Design the large gear of an output pair in a hand prosthesis, where every gram counts. It is driven by an 11-tooth pinion: module 0.6, helix 21 degrees left-hand, profile shift +0.3, tips 8.6 mm. The centres are 17.03 mm apart and the reduction is 42:11.

The gear sits on a 6 mm steel shaft that must turn with it; the shaft may be drilled. At the full 3.5 N m, another gear on the shaft pulls it inward with 990 N, and only this gear, on its thrust bearing, holds it back. Measure outward from the thrust bearing's washer, 11.8 mm across, on which the gear rests:
- Pinion teeth: 0 to 4.45 mm.
- Shaft end: 8.45 mm.
- From 5 mm outward the pinion's support comes within 11 mm of the gear's axis.
- A circuit board stands at 10.4 mm.

Torque reaches 3.5 N m one way and 0.6 N m the other, in grease. It must come off for repair. We need 500 a year.

The ratio gives 42 teeth. With a right-hand helix of 21 degrees and a shift of −0.3, which balances the pinion's, they mesh at 17.03 mm. The face matches the pinion's 4.45 mm. Torque puts 3500 / 13.5 = 260 N on the teeth and, through the helix, about 100 N along the shaft. I use 42CrMo4, turned and hobbed.

Seven 5.8 mm holes lighten the web and leave 1.5 mm between them and 1.3 mm of rim under the teeth.

A 10 mm hub runs out to the shaft's end, well inside the support's 11 mm. A 2 mm spring pin crosses hub and shaft at 6.55 mm, outside the teeth, where a punch reaches it. It sees 3500 / 3 = 1170 N from the torque and, at right angles to that, the shaft's 990 N: together 1530 N in double shear, against the 2.8 kN that such a pin bears.

CAD program (CadQuery, mm):

```python
"""Wheel. The thrust washer's face is z = -9.05, and outward is -z."""

import math
import cadquery as cq

LEAD_IN = 0.3
MODULE, TEETH, SHIFT, HELIX, TIP, BACKLASH = 0.6, 42, -0.3, 21, 27.8, 0.04
WHEEL_FACE = (-13.5, -9.05)
HUB_D, HUB_END = 10, -17.5
WHEEL_PIN_W = -15.6

pitch_radius = MODULE * TEETH / 2 / math.cos(math.radians(HELIX))
root_radius = pitch_radius + MODULE * (SHIFT - 1.25)


def polar(radius, angle):
    return (radius * math.cos(math.radians(angle)), radius * math.sin(math.radians(angle)))


def twist(run):
    return math.degrees(run * math.tan(math.radians(HELIX)) / pitch_radius)


def flank_angle(radius):
    """Half of the angle that a tooth takes at that radius; involute, 20 degrees."""
    helix = math.radians(HELIX)
    pressure = math.atan(math.tan(math.radians(20)) / math.cos(helix))
    at = math.acos(min(1, pitch_radius * math.cos(pressure) / radius))
    thick = (MODULE * (math.pi / 2 + 2 * SHIFT * math.tan(math.radians(20))) - BACKLASH) / math.cos(helix)
    return math.degrees(thick / 2 / pitch_radius + math.tan(pressure) - pressure - math.tan(at) + at)


def teeth(level, turn=0):
    """The section of a gear, with a tooth on +X."""
    step = 360 / TEETH
    radii = [root_radius + (TIP / 2 - root_radius) * k / 4 for k in range(5)]
    section = cq.Workplane("XY", origin=(0, 0, level))
    for k in range(TEETH):
        middle = turn + k * step
        rise, fall = [[polar(r, middle + side * flank_angle(r)) for r in radii] for side in (-1, 1)]
        section = section.lineTo(*rise[0]) if k else section.moveTo(*rise[0])
        section = (
            section.spline(rise[1:], includeCurrent=True)
            .threePointArc(polar(TIP / 2, middle), fall[-1])
            .spline(fall[-2::-1], includeCurrent=True)
        )
    return section.close()


def helical(start, end, turn=0):
    """Helical teeth between two levels; halfway up a tooth lies at the angle turn."""
    angle = twist(end - start)
    return teeth(start, turn - angle / 2).twistExtrude(end - start, angle)


hub = (
    cq.Workplane("XY", origin=(0, 0, HUB_END))
    .circle(HUB_D / 2)
    .extrude(WHEEL_FACE[0] - HUB_END)
    .faces("<Z")
    .edges()
    .chamfer(LEAD_IN)
)
pin_hole = cq.Workplane("YZ").center(0, WHEEL_PIN_W).circle(1).extrude(6, both=True)

result = (
    helical(*WHEEL_FACE)
    .union(hub)
    .faces(">Z")
    .workplane(origin=(0, 0, 0))
    .cskHole(6, 6 + 2 * LEAD_IN, 90)
    .polarArray(8.4, 90, 360, 7)
    .hole(5.8)
    .cut(pin_hole)
)
```
